The outboard bearing of a cart's drive axle needs its housing closed, and its outer ring held against a rib in the bore. Take the housing's outer face as datum. The bore is 100 mm, and the bearing's outer ring, 100 mm outside and 85 inside, lies 17 mm deep. A shaft nut 70 mm across turns in front of the bearing, and the shaft's end comes to 1 mm below the datum. Four M8 threads, 20 mm deep, lie on a 122 mm circle at 45°; the housing's face is 142 mm across. A wheel that slides sideways can push the ring outward with 19 kN. Grease must stay in, and dirt and coolant out. The yearly number is 120.

A round part with a locating spigot is lathe work. I turn it from a slice of S235 bar, drill the screw holes in a jig and zinc plate it.

The spigot is 16.8 mm long against a depth of 17. That leaves the bearing 0.2 mm of play, and the flange always seats on the housing, where sealant closes the joint. Its ring, 99.95 mm outside and 86 inside, touches only the bearing's outer ring and clears the turning nut.

The cavity runs 2 mm into the flange, so the shaft's end has 3 mm of air. The wall left there is 8 mm thick. The flange is 138 x 10 mm with four 9 mm holes. At 19 kN each M8 screw takes 4.8 kN, about 130 MPa.

The model, in FreeCAD:

```python
"""End cover. Its spigot and the housing's rib locate the outer bearing. It goes on with flange sealant."""

import math
import FreeCAD as App
import Part
from FreeCAD import Vector

CLEAR = {3: 3.2, 4: 4.5, 5: 5.5, 6: 6.6, 8: 9, 10: 11, 12: 13.5, 16: 17.5}  # clearance holes
LEAD_IN = 1  # chamfer on shaft ends and bore mouths
SLIP = 0.05  # play of sleeves and spigots
BEARING_D, BEARING_W = 100, 25  # spherical roller bearing 22211
HOUSING_W = 60
HOUSING_RIB = 18
HOUSING_THROAT = 86
COVER_D = 138
COVER_T = 10
COVER_PCD = 122
END_RECESS = 2
END_SPIGOT = HOUSING_W - HOUSING_RIB - BEARING_W - 0.2


def circle(d, count, start=0):
    turns = [math.radians(start + k * 360 / count) for k in range(count)]
    return [(d / 2 * math.cos(a), d / 2 * math.sin(a)) for a in turns]


def half_section(outside, inside):
    """The face that is revolved about z, between two (diameter, z) lines."""
    points = [Vector(d / 2, 0, z) for d, z in [*outside, *reversed(inside)]]
    return Part.Face(Part.makePolygon(points + points[:1]))


COVER_SCREWS = circle(COVER_PCD, 4, 45)
SPIGOT_D = BEARING_D - SLIP
outside = [
    (SPIGOT_D - 2 * LEAD_IN, -END_SPIGOT),
    (SPIGOT_D, -END_SPIGOT + LEAD_IN),
    (SPIGOT_D, 0),
    (COVER_D - 2 * LEAD_IN, 0),
    (COVER_D, LEAD_IN),
    (COVER_D, COVER_T - LEAD_IN),
    (COVER_D - 2 * LEAD_IN, COVER_T),
]
inside = [
    (HOUSING_THROAT + 2 * LEAD_IN, -END_SPIGOT),
    (HOUSING_THROAT, -END_SPIGOT + LEAD_IN),
    (HOUSING_THROAT, END_RECESS),
    (0, END_RECESS),
    (0, COVER_T),
]

part = half_section(outside, inside).revolve(Vector(0, 0, 0), Vector(0, 0, 1), 360)
holes = [Part.makeCylinder(CLEAR[8] / 2, COVER_T, Vector(x, y, 0)) for x, y in COVER_SCREWS]

result = part.cut(Part.makeCompound(holes))
Part.show(result)
```
